A valve's solenoid coil slides onto a 20 mm tube and plugs into a terminal box. Design its outer body. z runs outward from the valve's end face, x upward from the tube's axis.

- Enclose: wound coil with steel yoke, 20.1 mm bore, 40.8 mm across, z 4 to 45; a 13 mm wide tab up to x 31.5; two 1.6 mm pins at x 29, y ±4.5, pointing to z -14, their inner legs reaching z 12.8.
- Valve face: flat, with a hexagon 27.7 mm over corners and 3.5 mm high. Seal: O-ring 31.47 x 1.78.
- Outer end: a nut and its seal press at z 46.5.
- Box wall at z -0.3: round each pin a hole 7 mm across and 5 deep, then 4.3 mm to 6.5 deep. Seals: O-rings 3.8 x 1.9.
- Box overhang: at x 38. Valves stand at 50 mm pitch.
- 5.5 W all day at 40 °C; oil and coolant splash.
- 20,000 yearly.

BMC is pressed round the finished coil, so no joint is left on the outside for coolant to enter, and no air layer lies between yoke and jacket to hold back the heat. Being a thermoset, it does not soften under the nut on a hot coil.

The body is 44.4 mm across at the valve and tapers by 0.6° for release. That leaves at least 1.3 mm over the yoke and over 5 mm to the next valve.

At the valve end a 28.5 mm pocket clears the hexagon. The face groove is 1.35 mm deep and squeezes its ring by 24%. Its inner wall of 32.1 mm stretches the ring by 2%, so the ring stays on when the coil is taken off.

A raised block covers tab and pins up to x 34, 4 mm below the box's overhang. Round each pin a 6.7 mm stub enters the box hole and locates the coil. The 4 mm sleeve beyond it squeezes the small ring by (1.9 - 1.5) / 1.9 = 21% and insulates the pin through the wall.

The model, in FreeCAD:

```python
"""Coil jacket."""

import FreeCAD as App
import Part
from FreeCAD import Vector
from math import hypot, radians, tan

DRAFT = 0.6
SIDES = (-1, 1)
RECESS_DEEP = 1.35
EDGE = 0.5
LAND = 0.3
COIL_D, COIL_L, COIL_R, COIL_BORE = 44.4, 46.5, 1.5, 20.1
BLOCK_TOP, BLOCK_TOP_W, BLOCK_FOOT, BLOCK_FOOT_W, BLOCK_FROM, BLOCK_TO, BLOCK_R, BLOCK_NECK_W = 34, 17.5, 15, 25, 3, 14.5, 1, 16
LABEL_W, LABEL_H, LABEL_X, LABEL_DEEP, LIP_H, LIP_L = 14, 4.5, 26.5, 0.4, 3, 1.2
COIL_RECESS_D, COIL_GROOVE = 28.5, (32.1, 36.8)  # room for the pole's hexagon; groove that holds O-ring AS568-026 by 2% of stretch
YOKE_Z, YOKE_L, YOKE_D, YOKE_T, SHELL_T, SHELL_ARC = 4, 41, 37.2, 4, 1.8, 310
BOBBIN_L, FLANGE_D, FLANGE_T, TAB_W, TAB_TOP, TAB_BOSS = YOKE_L - 2 * YOKE_T, 37, 1.2, 13, 31.5, 1.8
WINDING_D = 36.2
TAPE_D = 36.6
LEAD_W, LEAD_LAP, START_Y, START_DEEP = 0.8, 3, -2.5, 0.4  # the wire's two ends; its start lies in a groove of the flange, clear of the layers
PIN_D, PIN_X, PIN_Y, PIN_OUT, PIN_LEG_Z, PIN_FOOT, PIN_BEND = 1.6, 29, 4.5, 14, 12, 23, 2.4
SLEEVE_D, SLEEVE_L, STUB_D, STUB_L = 4, 6.8, 6.7, 2.8  # the stubs key the coil in the box's sockets and push the O-rings home


def rounded(corners, z=0, inset=0):
    """A flat outline from (x, y, corner radius) points, counterclockwise, with its sides moved inward by inset."""
    points = [Vector(x, y, z) for x, y, r in corners]
    count = len(points)
    runs = []
    for i, (x, y, r) in enumerate(corners):
        back = (points[i - 1] - points[i]).normalize()
        ahead = (points[(i + 1) % count] - points[i]).normalize()
        inward = (back + ahead) * (1 / back.cross(ahead).Length)  # moves a corner 1 mm away from both its sides
        corner = points[i] + inward * inset
        if r:
            r -= inset
            centre = corner + inward * r
            reach = r * inward.dot(back)
            middle = centre + (corner - centre).normalize() * r
            runs.append([corner + back * reach, middle, corner + ahead * reach])
        else:
            runs.append([corner])
    edges = []
    for i, run in enumerate(runs):
        if len(run) == 3:
            edges.append(Part.Arc(*run).toShape())
        edges.append(Part.makeLine(run[-1], runs[(i + 1) % count][0]))
    return Part.Wire(edges)


def drafted(corners, z, height, angle=DRAFT):
    """A prism on such an outline whose sides lean inward."""
    top = rounded(corners, z + height, height * tan(radians(angle)))
    return Part.makeLoft([rounded(corners, z), top], True, True)


def make_ring(outside, bore, length):
    return Part.makeCylinder(outside / 2, length).cut(Part.makeCylinder(bore / 2, length))


def make_bobbin():
    """The bobbin's flanges and tab; its core lies within the winding."""
    bobbin = Part.makeCylinder(FLANGE_D / 2, FLANGE_T).multiFuse([
        Part.makeCylinder(FLANGE_D / 2, FLANGE_T, Vector(0, 0, BOBBIN_L - FLANGE_T)),
        Part.makeBox(TAB_TOP, TAB_W, FLANGE_T, Vector(0, -TAB_W / 2, 0)),
        Part.makeBox(2 * (TAB_TOP - PIN_X), TAB_W, TAB_BOSS, Vector(2 * PIN_X - TAB_TOP, -TAB_W / 2, -TAB_BOSS)),
    ])
    groove = Part.makeBox(TAB_TOP, LEAD_W, 2 * START_DEEP, Vector(0, START_Y - LEAD_W / 2, FLANGE_T - START_DEEP))
    return bobbin.cut(groove).removeSplitter()


def shell_sector(middle, arc, length, bore=YOKE_D):
    outside = Part.makeCylinder(YOKE_D / 2 + SHELL_T, length, Vector(0, 0, 0), Vector(0, 0, 1), arc)
    sector = outside.cut(Part.makeCylinder(bore / 2, length))
    return sector.rotated(Vector(0, 0, 0), Vector(0, 0, 1), middle - arc / 2)


def make_coil_pin(d=PIN_D):
    bend_z = PIN_LEG_Z - PIN_BEND
    leg = Part.makeCylinder(d / 2, PIN_OUT + bend_z, Vector(0, 0, -PIN_OUT))
    bend = Part.makeTorus(PIN_BEND, d / 2, Vector(0, 0, 0), Vector(0, 0, 1), 0, 360, 90)
    bend.Placement = App.Placement(Vector(-PIN_BEND, 0, bend_z), App.Rotation(Vector(1, 0, 0), 90))
    foot = Part.makeCylinder(d / 2, PIN_X - PIN_FOOT - PIN_BEND, Vector(-PIN_BEND, 0, PIN_LEG_Z), Vector(-1, 0, 0))
    return leg.multiFuse([bend, foot]).removeSplitter()


BOBBIN_AT = Vector(0, 0, YOKE_Z + YOKE_T)
SHELL_AT = Vector(0, 0, YOKE_Z)
RINGS_AT = [Vector(0, 0, YOKE_Z), Vector(0, 0, YOKE_Z + YOKE_L - YOKE_T)]
PINS_AT = [Vector(PIN_X, s * PIN_Y, 0) for s in SIDES]


def coil_inserts():
    """What stands in the mould when the jacket is moulded: the wound bobbin in its yoke, which keeps the resin out of its bore and from under the shell, and the pins."""
    parts = [shell_sector(180, SHELL_ARC, YOKE_L, WINDING_D).translated(SHELL_AT)]
    parts += [Part.makeCylinder(YOKE_D / 2, YOKE_T, place) for place in RINGS_AT]
    parts.append(make_bobbin().translated(BOBBIN_AT))
    for s in SIDES:  # the wire's ends and their solder
        y = s * (PIN_Y - (PIN_D + LAND) / 2)
        parts.append(Part.makeBox(PIN_FOOT + LEAD_LAP + LAND, PIN_D, LEAD_W + LAND,
                                  Vector(0, y - PIN_D / 2, PIN_LEG_Z - (LEAD_W + LAND) / 2)))
    wound = Part.makeCylinder(TAPE_D / 2, YOKE_L, SHELL_AT).multiFuse(parts).removeSplitter()
    return [wound] + [make_coil_pin().translated(place) for place in PINS_AT]


def coil_outside():
    sleeve = Part.makeCylinder(STUB_D / 2, STUB_L, Vector(0, 0, -STUB_L)).multiFuse([
        Part.makeCylinder(SLEEVE_D / 2, SLEEVE_L - EDGE, Vector(0, 0, EDGE - SLEEVE_L)),
        Part.makeCone((SLEEVE_D - EDGE) / 2, SLEEVE_D / 2, EDGE, Vector(0, 0, -SLEEVE_L)),
    ]).removeSplitter()

    slope = tan(radians(DRAFT))
    coil = Part.makeCone(COIL_D / 2, COIL_D / 2 - COIL_L * slope, COIL_L)
    coil = coil.makeFillet(COIL_R, [e for e in coil.Edges if isinstance(e.Curve, Part.Circle)])

    side = [(BLOCK_FOOT, BLOCK_FOOT_W / 2, 0), (BLOCK_TOP, BLOCK_TOP_W / 2, 1.5 * BLOCK_R)]
    outline = [(x, -y, r) for x, y, r in side] + side[::-1]
    block = drafted(outline, BLOCK_FROM, BLOCK_TO - BLOCK_FROM, 2 * DRAFT)
    # the edges of the block's top, but for the one inside the coil
    block = block.makeFillet(BLOCK_R, [e for e in block.Edges
                                       if e.CenterOfMass.z > BLOCK_TO - 0.01 and e.CenterOfMass.x > BLOCK_FOOT + EDGE])
    coil = coil.fuse(block).removeSplitter()
    # where the block's sides and top meet the coil's cone
    coil = coil.makeFillet(BLOCK_R, [e for e in coil.Edges
                                     if BLOCK_FROM + EDGE < e.CenterOfMass.z < BLOCK_TO + EDGE
                                     and all(abs(hypot(v.X, v.Y) - COIL_D / 2 + v.Z * slope) < 0.01 for v in e.Vertexes)])

    neck = Part.makeBox(BLOCK_TOP - BLOCK_FOOT, BLOCK_NECK_W, BLOCK_FROM, Vector(BLOCK_FOOT, -BLOCK_NECK_W / 2, 0))
    # the block's roof reaches on toward the box
    lip = Part.Face(rounded(outline, BLOCK_FROM - LIP_L)).extrude(Vector(0, 0, LIP_L))
    lip = lip.common(Part.makeBox(LIP_H, BLOCK_FOOT_W, LIP_L, Vector(BLOCK_TOP - LIP_H, -BLOCK_FOOT_W / 2, BLOCK_FROM - LIP_L)))
    coil = coil.fuse(neck).removeSplitter()
    coil = coil.fuse(lip).removeSplitter()
    coil = coil.cut(Part.makeBox(LABEL_H, LABEL_W, 2 * LABEL_DEEP,
                                 Vector(LABEL_X - LABEL_H / 2, -LABEL_W / 2, BLOCK_TO - LABEL_DEEP)))
    for place in PINS_AT:
        coil = coil.fuse(sleeve.translated(place))
    coil = coil.removeSplitter()

    coil = coil.cut(Part.makeCone((COIL_RECESS_D + LAND) / 2, COIL_RECESS_D / 2, YOKE_Z))
    coil = coil.cut(make_ring(COIL_GROOVE[1], COIL_GROOVE[0], RECESS_DEEP))
    return coil.cut(Part.makeCylinder(COIL_BORE / 2, COIL_L))


jacket = coil_outside()
for piece in coil_inserts():
    jacket = jacket.cut(piece)

result = jacket.removeSplitter()
Part.show(result)
```
